The elbow joins J3, across the arm, to J4, which runs forward 10 mm above it. Datum: J3 axis at mid-width; x right, y back, z up.

The lower arm's cheeks stand at x = ±45. On the right enters a reducer: flange 70 as far as x = 41, body 60, hub 45 with its face at x = 22, six M5 threads on 34 from +y, a 4 mm dowel at z = 17. On the left are a 40 x 52 x 7 bearing and a fixed stop 8 thick and 24° wide at radius 34.5, reaching x = -37.5. With the elbow level (J3 = 90°) it stands 60° below +y; travel is -120 to 151°.

The J4 drive enters at y = -115: flange 66 bearing at y = -84, can 51, M3 on 59 every 36° but on x. A 13 mm harness runs from the left hub to J4, with plugs reached from behind. Its post screws into the wall of the J3 hub, M3 at y = -0.5, z = -13. A cap closes the back on four M3 screws at x = ±21, z = ±13.5; between them one M3 at x = -20, z = -4.5 holds the J4 socket and one at x = 20, z = 0 the earth lug. Users want two M4 threads 20 apart on top. Peak torque 57 N m; 1,000 a year.

It is a closed box with seats on five sides, so I cast it in A356 round one sand core, with walls of 4.5 mm, and mill the seats. At 1,000 a year a pattern pays and a die hardly would.

The hubs are faced to 88 over both, 1 mm from each cheek. Six M5 screws at about 7 kN hold 6 x 7,000 x 0.15 x 0.017 = 107 N m by friction, well over 57.

The stop runs in a groove 12.4 wide and 7 deep round the bearing seat. It leaves 2.3 mm beside the bearing and only about 1 mm at the outer lip. I accept the thin lip because the nose lands on the groove's ends, with 57 / 0.0345 = 1.7 kN, and not on its sides. The bearing passes the same 1.7 kN into its 2.3 mm wall: over 52 x 7 that is 4.7 MPa, and as a bare cantilever the wall sees 4.7 x 7² / 2 / (2.3² / 6) = 130 MPa. A356 bears that in the T6 temper, which yields at about 165, so the casting must be heat-treated to T6.

The nose's outer corners lie at radius 4 + 34.5 = 38.5 over cos 12° = 39.4. With the 2.2 mm corners that a 4 mm cutter leaves, the groove's flat ends would reach only to 38.5, and the nose would strike beside the thin lip about 0.2 mm before it landed flat. So a 2 mm cutter finishes the ends with 1.1 mm corners, and the flats reach 40.7 - 1.1 = 39.6.

In front a bore of 66.06, 31 mm deep, centres the J4 drive. Behind, a window of 32 x 48 under a recessed cap seat gives access to plugs and screws. The pad for the user's threads is thickened from inside.

The model, in build123d:

```python
"""Elbow."""

import math
from collections import namedtuple
from functools import cache
from build123d import *

ELBOW_OFFSET = 10
J4_SEAM = 115
SEAM_GAP = 1
RANGE = dict(J1=(-170, 170), J2=(-120, 120), J3=(-120, 151), J4=(-270, 270), J5=(-120, 120), J6=(-360, 360))
DRAFT = 1.5
STOCK = 2
GATE_RELIEF_W, GATE_RELIEF_DEPTH = 12, 1  # room in a seat for the vestige of the gate under a cover's rim, whichever way round it goes on
ELBOW_PAD = -32
PAD_PITCH = 20
ARM_IN = 45
ARM_TIP_R = 44
ELBOW_HALF, ELBOW_R, ELBOW_EDGE = ARM_IN - SEAM_GAP, 47, 14
FOREARM_TOP = 38.5
FOREARM_BELLY = -43.5


def polar(radius, degrees, centre=(0, 0)):
    return centre[0] + radius * math.cos(math.radians(degrees)), centre[1] + radius * math.sin(math.radians(degrees))


def arcs_round(circles):
    """Start, middle and end of each arc of a line drawn taut, anticlockwise, round circles (u, v, radius); a negative radius is a hollow."""
    leaving = [math.degrees(math.atan2(v2 - v1, u2 - u1) - math.acos((r1 - r2) / math.hypot(u2 - u1, v2 - v1)))
               for (u1, v1, r1), (u2, v2, r2) in zip(circles, [*circles[1:], circles[0]])]
    arcs = []
    for (u, v, r), start, end in zip(circles, [leaving[-1], *leaving], leaving):
        sweep = (end - start) % 360 if r > 0 else -((start - end) % 360)
        arcs.append([polar(r, start + sweep * share, (u, v)) for share in (0, 0.5, 1)])
    return arcs


def inset(circles, by):
    return [(u, v, r - by) for u, v, r in circles]


def outline(circles):
    """The face inside that line."""
    arcs = arcs_round(circles)
    with BuildSketch(mode=Mode.PRIVATE) as sketch:
        with BuildLine():
            for arc, following in zip(arcs, [*arcs[1:], arcs[0]]):
                ThreePointArc(*arc)
                Line(arc[2], following[0])
        make_face()
    return sketch.face()


def box_round(u0, u1, v0, v1, r):
    return [(u0 + r, v0 + r, r), (u1 - r, v0 + r, r), (u1 - r, v1 - r, r), (u0 + r, v1 - r, r)]


def turn_by(degrees, spots, centre=(0, 0)):
    """Spots or circles turned about the origin, which then moves to centre."""
    return [(*polar(v, degrees + 90, polar(u, degrees, centre)), *radius) for u, v, *radius in spots]


def side_view(x, circles):
    return Plane.YZ.offset(x) * outline(circles)


Cut = namedtuple("Cut", "name kind side level spots d depth fine", defaults=[0])  # fine: the pitch of a fine thread
PITCH = {2: 0.4, 2.5: 0.45, 3: 0.5, 4: 0.7, 5: 0.8, 6: 1, 8: 1.25, 10: 1.5}
CLEAR = {2: 2.4, 2.5: 2.9, 3: 3.4, 4: 4.5, 5: 5.5, 6: 6.6, 8: 9, 10: 11}
LEAD_IN = 0.5
TAP_RUNOUT = 2.5
DRILL_POINT = 140
STANDING = (Align.CENTER, Align.CENTER, Align.MIN)


def point(side, level, spot=(0, 0)):
    u, v = spot
    return Vector(*{"X": (level, u, v), "Y": (u, level, v), "Z": (u, v, level)}[side[1]])


def sign(side):
    return int(side[0] + "1")


def on(side, level, spot=(0, 0)):
    """A place on that side with z pointing out of it, and x along the spot's first coordinate."""
    return Plane(point(side, level, spot), point(side, 0, (1, 0)), point(side, sign(side))).location


def circle_of(pcd, count, first=0, centre=(0, 0)):
    return [polar(pcd / 2, first + 360 * k / count, centre) for k in range(count)]


def corners(du, dv, centre=(0, 0)):
    return [(centre[0] + a * du, centre[1] + b * dv) for a, b in ((1, 1), (-1, 1), (-1, -1), (1, -1))]


def faced(name, side, level, u0, u1, v0, v1, stock=4):
    return Cut(name, "face", side, level + sign(side) * stock, box_round(u0, u1, v0, v1, 1), 0, stock)


def drilled(d, depth):
    return [(d / 2, -depth), (0, -depth - d / 2 / math.tan(math.radians(DRILL_POINT / 2)))]


def pitch_of(c):
    return c.fine or PITCH.get(c.d, 0)


def tool_of(c):
    """What one cut takes away."""
    r, core = c.d / 2, c.d - pitch_of(c)
    with BuildPart() as tool:
        if c.kind in ("face", "pocket"):
            plane = Plane(point(c.side, c.level), point(c.side, 0, (1, 0)), point(c.side, -1 if "Y" in c.side else 1))
            extrude(plane * outline(c.spots), amount=c.depth, dir=point(c.side, -sign(c.side)))
        else:
            section = {
                "drill": [(r, 0), *drilled(c.d, c.depth)],
                "ream": [(r, 0), (r, -c.depth), (r - 0.1, -c.depth), *drilled(c.d - 0.2, c.depth + 0.6)],
                "tap": [(r, 0), (r, -c.depth), (core / 2, -c.depth), *drilled(core, c.depth + TAP_RUNOUT * (c.d - core))],
                "seat": [(r + LEAD_IN, 0), (r, -LEAD_IN), (r, -c.depth), (0, -c.depth)],
                "sink": [(r, 0), (0, -r)],
            }.get(c.kind, [(r, 0), (r, -c.depth), (0, -c.depth)])  # "bore" and "spot" have a flat floor
            with BuildSketch(Plane.XZ):
                Polygon(*section[::-1], (0, 0), align=None)
            revolve(axis=Axis.Z)
    return [tool.solid()] if c.kind in ("face", "pocket") else [on(c.side, c.level, s) * tool.solid() for s in c.spots]


def cut(*cuts):
    add([tool for c in cuts for tool in tool_of(c)], mode=Mode.SUBTRACT)


def block(x0, x1, y0, y1, z0, z1, mode=Mode.ADD):
    add(Solid.make_box(x1 - x0, y1 - y0, z1 - z0, Plane((x0, y0, z0))), mode=mode)


def drafted(x, circles, to, taper=DRAFT, mode=Mode.ADD, both=False):
    """A side view drawn out along x with draft."""
    face = side_view(x, circles)
    extrude(face if to > x else -face, amount=abs(to - x), taper=taper, both=both, mode=mode)


Reducer = namedtuple("Reducer", "size ratio outside flange body length hub cam cam_start cam_end pilot bore ring_pcd ring_m ring_n hub_pcd hub_m hub_n dowel grams")
REDUCER = dict(
    J1=Reducer(25, 50, 110, 17, 94, 36, 85, 61, 2, 14, 90, 0, 102, 4, 12, 77, 4, 12, 4, 2300),
    J2=Reducer(25, 100, 107, 10, 86, 36, 66, 61, 1, 13, 67, 0, 96, 5, 10, 42, 6, 8, 4, 1500),
    J3=Reducer(20, 100, 70, 11, 60, 30, 45, 48, 1, 11, 54, 16, 63, 3, 12, 34, 5, 6, 4, 650),
    J4=Reducer(17, 80, 66, 16, 52, 27, 38, 41, 1, 7.5, 46, 16, 59, 3, 10, 29, 4, 6, 4, 500),
    J5=Reducer(17, 100, 64, 6.5, 48, 21, 36, 41, 5.5, 10.5, 18, 0, 58, 3, 8, 27, 4, 6, 3, 340),
    J6=Reducer(14, 50, 55, 10, 43, 24, 31, 33, 1, 7.5, 38, 5, 49, 3, 8, 25, 3, 6, 3, 330))
R1, R2, R3, R4, R5, R6 = REDUCER.values()
PILOT = 2
DOWEL_LENGTH = {3: 8, 4: 10, 6: 16}
BEARING = {"6808": (40, 52, 7), "6704": (20, 27, 4), "6803": (17, 26, 5), "6800": (10, 19, 5), "688": (8, 16, 5)}  # bore, outside, width
HUB_D, SUPPORT_D, SUPPORT_W = BEARING["6808"]
SEAT_FIT = -0.006
PIN_FIT, PIN_SLIP = -0.02, 0.02  # holes that dowel pins are pressed and pushed into
Nose = namedtuple("Nose", "bearing front sleeve retainer pcd screw screw_l pitch nut nut_t")  # front: the z of the bearing's front face
NOSE = dict(
    J2=Nose("6803", -5, 20, 44, 35, 3, 10, 1, 28, 5),
    J3=Nose("6800", -2.9, 12, 36, 27, 3, 8, 0.75, 18, 4),
    J4=Nose("6704", -5, 22, 40, 34, 2, 10, 0.75, 27, 3.5),
    J6=Nose("688", -4, 10, 28, 21.5, 2, 10, 0.5, 14, 3))
Cartridge = namedtuple("Cartridge", "watts stator stack end_turns ledge rotor can flange bearing floor bore square brake screw lead block grams")
CARTRIDGE = dict(
    J2=Cartridge(400, 76, 20, 4, 1.5, 47, 82, 8, NOSE["J2"].bearing, -11, 0, 15, 60, 3, 1.5, (14, 10), 1050),
    J4=Cartridge(80, 46, 16, 3, 1, 29, 51, 7, NOSE["J4"].bearing, -10, 17, 19, 38, 2, 1, (11, 8), 240),
    J6=Cartridge(50, 32, 12, 3, 0.5, 20, 37, 19, NOSE["J6"].bearing, -10, 5.5, 7.2, 26, 2, 1, (9, 8), 100))
K2, K4, K6 = CARTRIDGE.values()
Stop = namedtuple("Stop", "r width nose foot height bumper_z screw pitch")
STOP = dict(J1=Stop(65.5, 15, 4, 5, 11, 6, 5, 26), J2=Stop(R2.ring_pcd / 2, 9.4, 10, 5, 15, 10.5, 5, 0), J3=Stop(34.5, 8, 12, 4, 7.5, 4, 4, 24))
OVERRUN = dict(J2=2, J3=2.3, J5=0.5)  # each stop's groove ends so many degrees past the range, before links, covers or plugs meet
J3_BACK = 52
J4_BACK = -91
STOP_TURN = dict(base=-90, shoulder=90, J2=90, J3=-60)  # where each block stands in its link
J4_AT = (0, ELBOW_OFFSET)
ELBOW_EARTH = (20, 0)
BUNDLE = dict(Large=16, Middle=13, Small=8)
CLIP_FOOT = 1.6
CLIP_REACH, CLIP_HEIGHT = ({size: d / 2 + more for size, d in BUNDLE.items()} for more in (6, CLIP_FOOT + 0.2))
ELBOW_CLIP = (-13, -13)
ELBOW_POST = polar(CLIP_REACH["Middle"], 0, ELBOW_CLIP)
TWIN_EAR = 15
J4_SOCKET = (-5, -4.5)


def ring_spots(r, centre=(0, 0)):
    return circle_of(r.ring_pcd, r.ring_n, 22.5 * (r is R5), centre)


def hub_spots(r):
    return circle_of(r.hub_pcd, r.hub_n)


def hub_dowel(r):
    """Where a dowel clocks the next link on the hub, between the second screw and the third."""
    return [polar(r.hub_pcd / 2, 1.5 * 360 / r.hub_n)]


def dowel_fit(pressed):
    """Play and spare depth of a hub dowel's hole. It is pressed into the hub; at J5, whose reducer comes sealed and can't be backed, into the wrist."""
    return (PIN_FIT, 0) if pressed else (PIN_SLIP, 0.5)


def hub_dowel_hole(r, side, level):
    fit, spare = dowel_fit(pressed=r is R5)
    return Cut("HUB DOWEL", "ream", side, level, hub_dowel(r), r.dowel + fit, DOWEL_LENGTH[r.dowel] / 2 + spare)


def link_spots(r, centre=(0, 0)):
    """The flange screws that run on into the link: all but two opposite ones, which only hold the drive itself together."""
    return [s for k, s in enumerate(ring_spots(r, centre)) if k % (r.ring_n // 2)]


CAP_SEAT, CAP_HALF_W, CAP_HALF_H, CAP_SCREWS, SERVICE_WINDOW = 36, 27, 28, corners(21, 13.5), (-16, 16, -24, 24)
J3_HUB_FACE, ELBOW_WALL, ELBOW_PAD_FLOOR = J3_BACK - R3.length, 4.5, ELBOW_R - 11
J3_GROOVE_W, J3_GROOVE_CORNER = STOP["J3"].width + 4.4, 1.1  # corners so small that the nose's sharp edges land on the flat ends


def j3_stop_groove():
    """The groove in the elbow's left hub that the stop's nose runs in, with square ends."""
    s, corner = STOP["J3"], J3_GROOVE_CORNER
    start, end = (STOP_TURN["J3"] + 90 - limit + way * (s.nose + OVERRUN["J3"]) for limit, way in zip(RANGE["J3"][::-1], (-1, 1)))
    inner, outer = s.r - J3_GROOVE_W / 2, s.r + J3_GROOVE_W / 2
    return [*turn_by(start, [(inner + corner, corner, corner), (outer - corner, corner, corner)]), (0, 0, outer),
            *turn_by(end, [(outer - corner, -corner, corner), (inner + corner, -corner, corner)]), (0, 0, -inner)]


ELBOW_CUTS = [
    faced("RIGHT HUB", "+X", ELBOW_HALF, -46, 46, -46, 46),
    Cut("ROOM FOR THE J3 REDUCER", "bore", "+X", ELBOW_HALF, [(0, 0)], R3.body + 3, ELBOW_HALF - J3_HUB_FACE - PILOT),
    Cut("ROOM FOR ITS FLANGE", "bore", "+X", ELBOW_HALF, [(0, 0)], R3.outside + 2, ELBOW_HALF - J3_BACK + R3.flange + 1),
    Cut("J3 PILOT", "seat", "+X", J3_HUB_FACE + PILOT, [(0, 0)], R3.hub + 0.04, PILOT),
    Cut("J3 HUB SCREWS", "drill", "+X", J3_HUB_FACE, hub_spots(R3), CLEAR[R3.hub_m], 9),
    Cut("HARNESS POST", "tap", "+X", J3_HUB_FACE, [ELBOW_POST], 3, 10),
    hub_dowel_hole(R3, "+X", J3_HUB_FACE),
    faced("LEFT HUB", "-X", -ELBOW_HALF, -46, 46, -46, 46),
    Cut("SUPPORT BEARING", "seat", "-X", -ELBOW_HALF, [(0, 0)], SUPPORT_D + SEAT_FIT, SUPPORT_W),
    Cut("SEAT OF THE HUB SCREWS", "spot", "-X", J3_HUB_FACE - 10, [(0, 0)], 44, 3),
    Cut("STOP GROOVE", "pocket", "-X", -ELBOW_HALF, j3_stop_groove(), 0, STOP["J3"].height - 0.5),
    faced("J4 SEAM", "-Y", -J4_SEAM, -46, 46, -38, 52),
    Cut("J4 CARTRIDGE", "seat", "-Y", -J4_SEAM, [J4_AT], R4.outside + 0.06, J4_SEAM + J4_BACK + K4.flange),
    Cut("WAY FOR THE J4 MOTOR", "bore", "-Y", J4_BACK + K4.flange, [J4_AT], K4.can + 1, 13),
    Cut("J4 SCREWS", "tap", "-Y", J4_BACK + K4.flange, link_spots(R4, J4_AT), R4.ring_m, 7.8),
    Cut("CAP RECESS", "pocket", "+Y", ELBOW_R + 1, box_round(-CAP_HALF_W, CAP_HALF_W, -CAP_HALF_H, CAP_HALF_H, 5.5), 0, ELBOW_R + 1 - CAP_SEAT),
    Cut("SERVICE WINDOW", "pocket", "+Y", CAP_SEAT, box_round(*SERVICE_WINDOW, 5.5), 0, 9),
    Cut("GATE RELIEFS", "pocket", "+Y", CAP_SEAT, box_round(-GATE_RELIEF_W / 2, GATE_RELIEF_W / 2, -CAP_HALF_H, CAP_HALF_H, 3.5), 0, GATE_RELIEF_DEPTH),
    Cut("CAP, SOCKET AND EARTH SCREWS", "tap", "+Y", CAP_SEAT, [*CAP_SCREWS, polar(TWIN_EAR, 180, J4_SOCKET), ELBOW_EARTH], 3, 6),
    Cut("USER PAD", "pocket", "+Z", ELBOW_R + 2, [(-10, ELBOW_PAD, 8), (10, ELBOW_PAD, 8)], 0, 2.8),
    Cut("USER PAD THREADS", "tap", "+Z", ELBOW_R - 0.8, circle_of(PAD_PITCH, 2, 0, (0, ELBOW_PAD)), 4, 6)]


def elbow_form(wall=0):
    front, r = -J4_SEAM - 10, 17
    view = [(0, 0, ELBOW_R), (front, ELBOW_OFFSET + FOREARM_TOP - r, r), (front, ELBOW_OFFSET + FOREARM_BELLY + r, r), (-24, -4, 44)]
    with BuildPart() as form:
        drafted(0, inset(view, wall), ELBOW_HALF - 1 - wall, both=True)
        fillet([e for e in form.edges() if abs(e.center().X) > ELBOW_HALF - 1.5 - wall], ELBOW_EDGE - wall)
    return form.solid()


@cache
def elbow_skin():
    with BuildPart() as skin:
        add(elbow_form())
        with BuildSketch(Plane.YZ):  # hubs that meet the cheeks of the lower arm
            Circle(ARM_TIP_R - 1)
        extrude(amount=ELBOW_HALF + STOCK, both=True, taper=DRAFT)
        drafted(0, box_round(-J4_SEAM - 3, 70, -70, 70, 4), 50, both=True, mode=Mode.INTERSECT)
        with BuildSketch(Plane.YZ.offset(J3_HUB_FACE + 3.5)):
            Circle(R3.body / 2 - 2)
        extrude(amount=22, taper=-3, mode=Mode.SUBTRACT)
    return skin.solid()


@cache
def elbow_room():
    bulkhead = J4_BACK + K4.flange + 12
    with BuildPart() as room:
        add(elbow_form(ELBOW_WALL))
        block(-50, 50, bulkhead, CAP_SEAT - ELBOW_WALL, -60, 60, Mode.INTERSECT)
        block(-50, SERVICE_WINDOW[0] + 1, CAP_SEAT - 8, CAP_SEAT, -60, 60, Mode.SUBTRACT)  # pad for the cap's screws
        with Locations(on("+X", J3_HUB_FACE - 8.5)):
            Cone(30, 36, 8, align=STANDING, mode=Mode.SUBTRACT)
        for x, radius, amount in ((J3_HUB_FACE - 0.5, 36, 32), (ELBOW_HALF - 9, 44, 20), (11.5 - ELBOW_HALF, 45, -20)):  # bosses of the J3 hubs
            with BuildSketch(Plane.YZ.offset(x)):
                Circle(radius)
            extrude(amount=amount, mode=Mode.SUBTRACT)
        block(-16, 16, ELBOW_PAD - 6, ELBOW_PAD + 6, ELBOW_PAD_FLOOR, 60, Mode.SUBTRACT)
        with BuildSketch(Plane.XY.offset(ELBOW_OFFSET)):
            Polygon((0, -J4_SEAM - 16), (31, -J4_SEAM - 16), (31, bulkhead - 14), (24, bulkhead - 14), (24, bulkhead + 2), (0, bulkhead + 2), align=None)
        revolve(axis=Axis((0, 0, ELBOW_OFFSET), (0, 1, 0)))
        with BuildSketch(Plane.YZ.offset(-20)):
            Circle(23.5)
        extrude(amount=-40)
    return room.solid()


with BuildPart() as elbow:
    add(elbow_skin())
    add(elbow_room(), mode=Mode.SUBTRACT)
    cut(*ELBOW_CUTS)

result = elbow.part
```
